When a loaded cart rolls off a traverser, the traverser tries to tip. This part stops it: it sticks out from the side beam and catches under a fixed keeper on the pit wall. It also carries a guide roller.

Datum: the beam's outer face, and the keeper's underside as height zero. The keeper's edge runs along the track 66.5 mm from the beam. Your top face must run 3 mm below the keeper, and rail joints can make it arrive a little high. The beam's solid face ends 43 mm below the keeper.

The roller is 52 mm across and stands on your top face, its axis 40 mm from the beam. Its stud is 20 mm thick and 40 mm long, with an M20 x 1.5 thread on its lower half and a nut 10 mm high. Reach no further than 110 mm from the beam. One lip may take the whole 2 kN upward. Four a traverser, 80 a year.

Strength hardly matters here: 2 kN at about 78 mm from the beam gives 156 N m, and a section of 160 x 25 mm sees about 10 MPa. The roller and the catch set the size.

Sawn S235 flat bar, 90 mm wide, reaches 23.5 mm under the keeper. Its 25 mm thickness gives the stud a long seat and leaves 15 mm for the 10 mm nut. It also fits on the beam's solid face, with its underside 28 mm below the keeper. The length of 160 mm gives a long weld to the beam.

At both ends the top is milled down by 5 mm at 30 degrees, so a lip that arrives high is led under the keeper from either direction. The 20 mm stud hole is reamed only after the lip is welded on, because the roller's distance from the keeper is just 0.5 mm and weld shrinkage would use that up.

CAD program (CadQuery, mm):

```python
"""Keeper lip. Runs under a keeper on a ramp at each end, and carries the guide roller; y points away from the beam.

The origin is the middle of the underside, 45 mm from the beam's outer face and 28 mm below the keeper's underside.
BEAM_OUT and ROLLER_X are measured from the traverser's middle.
"""

import math
import cadquery as cq

BEAM_OUT = 600
LIP, LIP_LEAD = (160, 90, 25), (5, 30)  # the ramps' drop and angle
ROLLER_STUD = (20, 40, 1.5)
ROLLER_X = 640


def mirrored(half):
    """A closed outline from its right half."""
    return [*half, *((-x, y) for x, y in reversed(half))]


LIP_ROLLER = (0, ROLLER_X - BEAM_OUT - LIP[1] / 2)

(length, width, thickness), (drop, angle) = LIP, LIP_LEAD
run = drop / math.tan(math.radians(angle))
lip = (
    cq.Workplane("XZ")
    .polyline(mirrored([(length / 2, 0), (length / 2, thickness - drop), (length / 2 - run, thickness)]))
    .close()
    .extrude(width / 2, both=True)
    .cut(cq.Workplane("XY").center(*LIP_ROLLER).circle(ROLLER_STUD[0] / 2).extrude(thickness))
)

result = lip
```
